Sixteen thousand of these a year will hold the blades of a folding propeller. Each passes down through three things. First comes an upper plate with a 3.15 mm hole, 1.2 mm thick under a recess 6.4 mm wide and 1 mm deep. Then comes a 4.2 mm gap with the blade root (3.4 mm thick, 3.2 mm hole) and its washers. Last is a lower plate 2.2 mm thick, again with a 3.15 mm hole.

Under the lower plate are 2.3 mm of room before the top of the motor, which your part must not touch. A workshop must be able to take it out with hand tools and put it back without harming the plates, which are plastic. It may stand 0.2 mm proud of the upper plate.

The blade turns on it when it opens and folds. At 8,000 rpm it pulls sideways with about 120 N. Used outdoors.

Riveting over the end would press on the plastic and make a blade change destructive. I use a headed pin with a groove for a standard DIN 6799 clip.

The shank is 3 mm. Treat it as a beam held in the two plates, 5.9 mm apart between their middles, with 120 N near the centre. That bends it with about 177 N·mm, and on 2.65 mm³ the stress is 67 MPa, modest for 304 stainless.

The head is 6 mm wide and 1.2 mm high, so it fills the recess and stands 0.2 mm proud. From under the head to the groove is 7.6 mm, exactly the stack of 1.2, 4.2 and 2.2 mm. The groove is 0.65 mm wide for a 0.6 mm clip, with a 2.3 mm floor. The tail ends 1.7 mm below the lower plate, which leaves 0.6 mm to the motor, and its 0.3 mm chamfer finds the holes.

At this number the blank is headed from wire, and only the groove is turned.

CAD program (CadQuery, mm):

```python
"""Pivot pin."""

import cadquery as cq

LEAD_IN = 0.3
CLIP_T = 0.6
HUB_PLATE_T = 2.2
HUB_BASE_H = 4.5
PIVOT_D = 3
PIVOT_HEAD_D = 6
PIVOT_HEAD_T = 1
PIVOT_GROOVE_D = 2.3
PIVOT_END_Z = 0.6
ROOT_T = 3.4
WASHER_T = 0.3
BLADE_PLAY = 0.2
HUB_WING_Z = HUB_BASE_H - HUB_PLATE_T
BLADE_Z = HUB_BASE_H + WASHER_T + ROOT_T / 2
HUB_PLATE_Z = BLADE_Z + ROOT_T / 2 + BLADE_PLAY + WASHER_T


def turned(profile):
    """A solid of revolution about z from (radius, z) corners."""
    return cq.Workplane("XZ").polyline(profile).close().revolve(360, (0, 0), (0, 1))


PIVOT_CLIP_Z = HUB_WING_Z - CLIP_T - 0.05  # the underside of the clip, and of its groove


def pivot_profile(grooved=True):
    """The pin from its tail to its head, with its groove or as headed; z from the top of the motor."""
    r, floor, top = PIVOT_D / 2, PIVOT_GROOVE_D / 2, HUB_PLATE_Z + HUB_PLATE_T
    groove = [(r, PIVOT_CLIP_Z), (floor, PIVOT_CLIP_Z), (floor, HUB_WING_Z), (r, HUB_WING_Z)] if grooved else []
    return [(0, PIVOT_END_Z), (r - LEAD_IN, PIVOT_END_Z), (r, PIVOT_END_Z + LEAD_IN), *groove, (r, top - PIVOT_HEAD_T), (PIVOT_HEAD_D / 2, top - PIVOT_HEAD_T),
            (PIVOT_HEAD_D / 2, top - 0.1), (PIVOT_HEAD_D / 2 - 0.3, top + 0.2), (0, top + 0.2)]


result = turned(pivot_profile())
```
